Design the fixed foot of a 150 kg palletizing robot, 300 a year. It bolts with M16 anchors to a 400 mm square plate and carries a reducer on the vertical axis. The reducer's face lies 160 mm above the plate, with a 150 mm pilot and nine M10 threads on a 120 mm circle, screwed from below. Its case, 212 mm across, turns from 170 mm above the plate upward. Its grease drains through an 8 mm hole in the face, 10 mm behind the axis and 53 mm to the left. A 6 mm gauge pin, 160 mm behind the axis, sets the zero; the turning part's mark for it begins 221.5 mm above the plate. A 50 mm cable tube passes through the centre, its 78 mm flange held from below by four M5 screws on a 66 mm circle.

Cables enter at the rear through a size 16B socket on a cover plate, and a 50 × 76 mm battery board must be reachable from one side. Allow for 1,600 N m of overturning and 930 N m about the axis. Two pads on the turning part, at 108 to 136 mm radius and 172 to 202 mm height, must be stopped flat at ±162° from the front, with 7.6 kN. Their faces lie 28 mm to either side of the turning part's middle plane. The hall is dry.

The foot needs a hollow body, a connector box and a stop in one piece, so I sand-cast it in grey iron on one core. Anchors on a 292 mm square see most when the arm points over a corner: one then takes 1,600 / (0.292 × √2) = 3.9 kN, which is light for M16. It stands on four machined feet, 26 mm thick; the plate between them is 15 mm.

A bell narrows from the foot to a 184 mm neck, and a 20 mm deck carries the reducer. The underside is open, so the nine M10 screws and the tube's flange are reached from below. The box at the rear has a 124 × 100 mm mouth for cover and wiring, and a side window for the battery board.

The stop is a rib on top of that box which runs into the neck. Its nose is a wedge, so either pad lands flat, and an R12 fillet at its foot spreads the 7.6 kN into a wider plinth.

The part in build123d (millimetres):

```python
"""Base."""

import functools
from math import asin, atan2, cos, hypot, radians, sin, tan
from typing import NamedTuple
from build123d import *

class Flat(NamedTuple):
    """A machined face: its middle, the way it looks, its diameter or its two sides, and the height cleared."""
    at: tuple
    way: str
    size: object
    clear: float = 5
    corner: float = 11


class Bore(NamedTuple):
    """A stepped bore: its mouth, the way it opens, and steps (diameter, depth from the mouth, FIT or FREE)."""
    at: tuple
    way: str
    steps: list


class Holes(NamedTuple):
    """Like holes: their mouths, the way they open, diameter and depth; sink is a counterbore (d, depth) or a countersink (d, 0)."""
    points: list
    way: str
    d: float
    depth: float
    kind: str = "through"  # or "blind", "tap", "tap through", "ream", "ream through"
    sink: tuple = None
    pitch: float = None  # of a fine blind thread


FIT = True
WAYS = {"+X": (1, 0, 0), "-X": (-1, 0, 0), "+Y": (0, 1, 0), "-Y": (0, -1, 0), "+Z": (0, 0, 1), "-Z": (0, 0, -1)}


def facing(at, way):
    return Plane(origin=at, x_dir=(0, 1, 0) if "X" in way else (1, 0, 0), z_dir=WAYS[way])


def polar(r, angle):
    return r * cos(radians(angle)), r * sin(radians(angle))


def oblong(x0, x1, y0, y1, r):
    return [(x0 + r, y0 + r, r), (x1 - r, y0 + r, r), (x1 - r, y1 - r, r), (x0 + r, y1 - r, r)]


def around(x, y, wide, high, r):
    return oblong(x - wide / 2, x + wide / 2, y - high / 2, y + high / 2, r)


def spots(at, way, points):
    return [tuple(facing(at, way).from_local_coords(p)) for p in points]


def ring(at, way, circle, count, start=0):
    """Mouths and way of holes on a bolt circle."""
    return spots(at, way, [polar(circle / 2, start + 360 * k / count) for k in range(count)]), way


def grid(at, way, wide, high=0):
    """Mouths and way of two holes, or of four at a rectangle's corners."""
    return spots(at, way, sorted({(i * wide / 2, j * high / 2) for i in (-1, 1) for j in (-1, 1)})), way


DRAFT, POCKET_DRAFT = 1.2, 2
STOCK = 3  # on machined faces of castings
LEAD_IN = 0.8
PITCH = {3: 0.5, 4: 0.7, 5: 0.8, 6: 1, 8: 1.25, 10: 1.5}
TAP_DRILL = {3: 2.5, 4: 3.3, 5: 4.2, 6: 5, 8: 6.8, 10: 8.5}
FACE_RING_SEAT = {8: (13.5, 1.5), 10: (15.5, 1.5)}  # for a 2 mm O-ring round an M8 screw or an M10 port
J1_CARRIER = 150
J1_CARRIER_Z = 160
J1_CARRIER_CIRCLE = 120
TUBE_D = 50
TUBE_CIRCLE = 66
BASE_HALF, ANCHORS = 175, 292
BASE_OUTLINE = [circle for a in range(0, 360, 90) for circle in ((*polar(866, a), -700), (*polar(187, a + 45), 42))]
PLATE_LOW, PLATE_TOP, FOOT_TOP, FOOT_FROM, BASE_PARTING = 8, 23, 26, 112, 12
BELL = [(160, 22), (145, 32), (132, 50), (121, 72), (112, 97), (107, 124), (106, 146)]  # radius, height
BELL_TOP, BELL_WALL, NECK_D, NECK_TOP, DECK_Z = 151, 10, 184, 169, 140
BOX_BACK, BOX_HALF, BOX_TOP, BOX_MOUTH, BOX_MIDDLE = -232, 76, 133, (124, 100), 70
STOP_RIB, ZERO_RIB = (-222, -110, 16, 201), (-208, -150, 10, 215)  # from, to, half width, top
RIB_PLINTH, RIB_FILLET, RIB_FLARE = 159, 12, 50  # under the turret's lug the rib flares into the neck
J1_ZERO_X = -160
ZERO_PIN = 6
RATING_AT = (-180, -72.5, 74)
RATING_HOLES = (64, 48)
COVER_HOLES = (134, 84)
HATCH_AT, HATCH_SIZE, HATCH_HOLES, EARTH_Z = (-176, 72.5, 80), (96, 80), (72, 70), 60  # the hatch carries the battery board, and the base's earth screw faces it
FLOOR_Z, FLOOR_D, FLOOR_HOLES = 10, 302, (203, 203)
DRAIN_X, DRAIN_Y, DRAIN_Z, DRAIN_OUT = -10, 53, 149.5, 107  # the J1 grease leaves through the deck, by a boss on the far side
BASE_CUTS = {
    "soles": [Flat((*polar(202, a), 0), "-Z", (84, 84)) for a in range(45, 360, 90)],
    "deck": Flat((0, 0, DECK_Z), "-Z", 146),
    "foot tops": [Flat(p, "+Z", (74, 74), 5, 6) for p in grid((0, 0, FOOT_TOP), "+Z", ANCHORS, ANCHORS)[0]],
    "neck": Flat((0, 0, NECK_TOP), "+Z", NECK_D + 6),
    "carrier seat": Bore((0, 0, NECK_TOP), "+Z", [(J1_CARRIER, NECK_TOP - J1_CARRIER_Z, FIT), (TUBE_D, NECK_TOP - DECK_Z + 1, FIT)]),
    "anchor holes": Holes(*grid((0, 0, 0), "-Z", ANCHORS, ANCHORS), 18, FOOT_TOP + STOCK),  # for M16 anchor bolts
    "dowel holes": Holes([(x, x, 0) for x in (-124, 124)], "-Z", 12, FOOT_TOP + STOCK, "ream through"),
    "carrier screws": Holes(*ring((0, 0, DECK_Z), "-Z", J1_CARRIER_CIRCLE, 9), 11, J1_CARRIER_Z - DECK_Z),
    "tube screws": Holes(*ring((0, 0, DECK_Z), "-Z", TUBE_CIRCLE, 4, 45), 5, 11, "tap"),
    "drain well": Holes([(DRAIN_X, DRAIN_Y, J1_CARRIER_Z)], "+Z", 8, J1_CARRIER_Z - DRAIN_Z + 1, "blind"),
    "drain face": Flat((DRAIN_X, DRAIN_OUT, DRAIN_Z), "+Y", 18, 4),
    "drain way": Holes([(DRAIN_X, DRAIN_OUT, DRAIN_Z)], "+Y", 7, DRAIN_OUT - DRAIN_Y + 1, "blind"),
    "drain": Holes([(DRAIN_X, DRAIN_OUT, DRAIN_Z)], "+Y", 10, 10, "tap", pitch=1),
    "zero pin hole": Holes([(J1_ZERO_X, 0, ZERO_RIB[3])], "+Z", ZERO_PIN, 10, "ream"),
    "drain ring seat": Flat((DRAIN_X, DRAIN_Y, J1_CARRIER_Z - FACE_RING_SEAT[10][1]), "+Z", *FACE_RING_SEAT[10]),
    "floor seat": Flat((0, 0, FLOOR_Z), "-Z", FLOOR_D + 4),
    "floor screws": Holes(*grid((0, 0, FLOOR_Z), "-Z", *FLOOR_HOLES), 4, 10, "tap"),
    "rear face": Flat((BOX_BACK, 0, BOX_MIDDLE), "-X", (170, 144), 7),
    "cover screws": Holes(*grid((BOX_BACK, 0, BOX_MIDDLE), "-X", *COVER_HOLES), 5, 11, "tap"),
    "plate seat": Flat(RATING_AT, "-Y", (80, 64), 4, 6),
    "plate screws": Holes(*grid(RATING_AT, "-Y", *RATING_HOLES), 3, 6.5, "tap"),
    "earth screw": Holes([(HATCH_AT[0], RATING_AT[1], EARTH_Z)], "-Y", 4, 11, "tap through"),
    "hatch seat": Flat(HATCH_AT, "+Y", (HATCH_SIZE[0] + 4, HATCH_SIZE[1] + 4), 4, 6),
    "hatch window": Flat((HATCH_AT[0], HATCH_AT[1] - 14, HATCH_AT[2]), "+Y", (86, 60), 14, 6),
    "hatch screws": Holes(*grid(HATCH_AT, "+Y", *HATCH_HOLES), 4, 18, "tap through"),
}
J1_STOP = 162
J1_PAD = (28, 30, 16)
J1_LUG_HALF = 12


def outline(circles, inset=0.0):
    """The face inside a run of circles and their common tangents."""
    circles = [(x, y, r - inset) for x, y, r in circles]
    runs = []
    for (x0, y0, r0), (x1, y1, r1) in zip(circles, circles[1:] + circles[:1]):
        a = atan2(y1 - y0, x1 - x0) - asin((r1 - r0) / hypot(x1 - x0, y1 - y0))
        runs.append((Vector(x0 + r0 * sin(a), y0 - r0 * cos(a)), Vector(x1 + r1 * sin(a), y1 - r1 * cos(a)), Vector(cos(a), sin(a))))
    edges = []
    for (start, end, way), (after, _, _) in zip(runs, runs[1:] + runs[:1]):
        edges += [Edge.make_line(start, end), Edge.make_tangent_arc(end, way, after)]
    return Face(Wire(edges))


def slab(circles, z0, z1, parting=None, edge=(0, 0), on=Plane.XY, draft=DRAFT):
    """An outline from z0 to z1, drafted away from its parting, with radii on its lower and upper edge."""
    levels = [z0, z1] if parting is None or not z0 < parting < z1 else [z0, parting, z1]
    with BuildPart() as body:
        loft([Pos(0, 0, z) * outline(circles, 0 if parting is None else abs(z - parting) * tan(radians(draft))) for z in levels], ruled=True)
        for end, radius in zip((0, -1), edge):
            if radius:
                fillet(body.faces().sort_by(Axis.Z)[end].edges(), radius)
    return on.location * body.part


def turned(profile, on=Plane.XY):
    """A profile of (diameter, z), revolved."""
    with BuildPart() as body:
        with BuildSketch(Plane.XZ):
            Polygon(*[(d / 2, z) for d, z in profile], align=None)
        revolve(axis=Axis.Z)
    return body.part if on == Plane.XY else on.location * body.part


def boss(d, z0, z1, parting, at=(0, 0), on=Plane.XY, draft=DRAFT):
    """A round boss, d at its parting and drafted away from it."""
    levels = [z0, parting, z1] if z0 < parting < z1 else [z0, z1]
    profile = [(0, z0), *[(d - 2 * abs(z - parting) * tan(radians(draft)), z) for z in levels], (0, z1)]
    return on.location * Pos(*at) * turned(profile)


def recess(d, floor, mouth):
    """A round cast pocket that opens upward, with draft and a rounded floor."""
    with BuildPart() as pocket:
        add(boss(d, floor, mouth, mouth, draft=POCKET_DRAFT))
        fillet(pocket.faces().sort_by(Axis.Z)[0].edges(), 3)
    return pocket.part


def blend(shapes, radius, above=-1000):
    """Adds shapes to the part that is being built, with a fillet where they meet it above a height."""
    add(shapes)
    fillet([edge for edge in edges(Select.NEW) if edge.center().Z > above], radius)


def bore_profile(bore):
    profile, mouth = [(0, 0)], 0
    for d, depth, fit in bore.steps:
        profile += [(d + 2 * LEAD_IN, -mouth), (d, -mouth - LEAD_IN)] if fit else [(d, -mouth)]
        profile.append((d, -depth))
        mouth = depth
    return profile + [(0, -mouth)]


def drilled_depth(holes):
    """How deep the drill's full diameter goes under a blind thread or a blind reamed hole."""
    return holes.depth + (2 * PITCH[holes.d] if holes.kind == "tap" else 1 if holes.kind == "ream" else 0)


def hole_profile(holes):
    d, profile = holes.d, [(0, 0), (holes.d, 0)]
    if holes.sink:
        wide, deep = holes.sink
        profile = [(0, 0), (wide, 0), (wide, -deep), (d, -deep)] if deep else [(0, 0), (wide, 0), (d, (d - wide) / 2)]
    profile.append((d, -holes.depth))
    if "through" in holes.kind:
        return profile + [(0, -holes.depth)]
    if holes.kind == "blind":
        return profile + [(0, -holes.depth - 0.3 * d)]
    core, deep = d - holes.pitch if holes.pitch else TAP_DRILL[d] if holes.kind == "tap" else d - 0.2, drilled_depth(holes)
    return profile + [(core, -holes.depth), (core, -deep), (0, -deep - 0.3 * core)]


def flat_room(flat):
    with BuildPart() as room:
        with BuildSketch(facing(flat.at, flat.way)):
            if not isinstance(flat.size, tuple):
                Circle(flat.size / 2)
            elif 2 * flat.corner == flat.size[1]:
                SlotOverall(*flat.size)
            else:
                RectangleRounded(*flat.size, flat.corner)
        extrude(amount=flat.clear)
    return room.part


def listed(cuts):
    return [(name, cut) for name, group in cuts.items() for cut in (group if isinstance(group, list) else [group])]


def seats(holes, lift=0.0):
    """A place on each hole's axis, lift above its mouth."""
    return [facing(p, holes.way).offset(lift).location for p in holes.points]


def drill(*patterns):
    """Cuts hole patterns from the part that is being built."""
    tools = [(turned(hole_profile(holes)), seats(holes)) for holes in patterns]
    add([place * tool for tool, places in tools for place in places], mode=Mode.SUBTRACT)


def machine(cuts):
    """Cuts flats, then bores, then holes from the part that is being built."""
    features = [cut for _, cut in listed(cuts)]
    for flat in (f for f in features if isinstance(f, Flat)):
        add(flat_room(flat), mode=Mode.SUBTRACT)
    for bore in (f for f in features if isinstance(f, Bore)):
        add(turned(bore_profile(bore), facing(bore.at, bore.way)), mode=Mode.SUBTRACT)
    drill(*(f for f in features if isinstance(f, Holes)))


def stop_rib(corner=3):
    """The rib stands on the connector box and runs into the neck. Above its plinth the nose is a wedge, so that either pad of J1 meets it flat."""
    x0, x1, half, top = STOP_RIB
    c, s = polar(1, 180 - J1_STOP)
    off, wide, foot = J1_LUG_HALF + J1_PAD[2] + corner, 2 * half, BOX_TOP - 2
    side = [(x1 - corner, ((corner - x1) * s - off) / c, corner), (-(wide * c + off) / s, wide, corner), (x0 - half, wide, corner)]
    plan = [(18 - NECK_D / 2, 2 * half + 2, 3), (x1 - 12, half + RIB_FLARE, -RIB_FLARE), (x0 + 5, half - 5, 5)]
    nose, plan = (run + [(x, -y, r) for x, y, r in run[::-1]] for run in (side, plan))
    with BuildPart() as rib:
        add(slab(oblong(x0 - wide, 0, -3 * half, 3 * half, 5), foot, RIB_PLINTH))
        blend(slab(nose, RIB_PLINTH - 2, top + 2, RIB_PLINTH - 2), RIB_FILLET)
        add(slab(plan, foot, top, foot, (0, 1.5)), mode=Mode.INTERSECT)
        blend(slab(oblong(x0 - 5, -60, -3 * half, 3 * half, 5), foot - 1, BOX_TOP), 4)
    return rib.part


@functools.cache
def base_blank():
    with BuildPart() as foot:
        add(slab(BASE_OUTLINE, -STOCK, FOOT_TOP + STOCK, BASE_PARTING))
        for wide, high in ((2 * FOOT_FROM, 3 * BASE_HALF), (3 * BASE_HALF, 2 * FOOT_FROM)):  # the plate is thinner between the feet
            add(slab(around(0, 0, wide, high, 5), PLATE_TOP, 2 * FOOT_TOP, 2 * FOOT_TOP, (2, 0)), mode=Mode.SUBTRACT)
            add(slab(around(0, 0, wide, high, 5), -PLATE_LOW, PLATE_LOW, -PLATE_LOW, (0, 3), draft=POCKET_DRAFT), mode=Mode.SUBTRACT)
    with BuildPart() as blank:
        with BuildSketch(Plane.XZ):  # bell and neck
            with BuildLine():
                Spline(*BELL)
                shoulder = RadiusArc(BELL[-1], (BELL[-1][0] - 5, BELL_TOP), -5.2)
                Polyline(shoulder @ 1, (NECK_D / 2 + 0.5, BELL_TOP), (NECK_D / 2, NECK_TOP + STOCK), (0, NECK_TOP + STOCK), (0, BELL[0][1]), BELL[0])
            make_face()
        revolve(axis=Axis.Z)
        blend(slab(oblong(BOX_BACK - 5, -60, -BOX_HALF, BOX_HALF, 12), PLATE_LOW, BOX_TOP, BASE_PARTING, (0, 8)), 3, FOOT_TOP)
        add(foot.part)
        x0, x1, half, top = ZERO_RIB
        add([stop_rib(), slab(oblong(x0, x1, -half, half, 5), BOX_TOP - 2, top, BOX_TOP - 2, (0, 1.5))])
        add(slab(oblong(DRAIN_X - 13, DRAIN_X + 13, NECK_D / 2 - 12, DRAIN_OUT + STOCK, 4), BELL[4][1], DRAIN_Z + 13, BELL[4][1], (0, 3)))  # drain boss
        add(recess(J1_CARRIER - 5, J1_CARRIER_Z + STOCK, NECK_TOP + 5), mode=Mode.SUBTRACT)
    return blank.part


@functools.cache
def base_room():
    """The inside of bell and connector box, with a core print below and one behind"""
    wall = [(r - BELL_WALL * 1.2, z - 3) for r, z in BELL[1:-1]]
    with BuildPart() as room:
        with BuildSketch(Plane.XZ):
            with BuildLine():
                Spline(*wall)
                roof = RadiusArc(wall[-1], (wall[-1][0] - 18, DECK_Z - STOCK), -18)
                Polyline(roof @ 1, (0, DECK_Z - STOCK), (0, -30), (wall[0][0], -30), (wall[0][0] + 2, BASE_PARTING), wall[0])
            make_face()
        revolve(axis=Axis.Z)
        add(slab(around(0, BOX_MIDDLE, *BOX_MOUTH, 17), BOX_BACK - 20, -50, on=Plane.YZ))
    return room.part


with BuildPart() as base:
    add(base_blank())
    add(base_room(), mode=Mode.SUBTRACT)
    machine(BASE_CUTS)

result = base.part
```
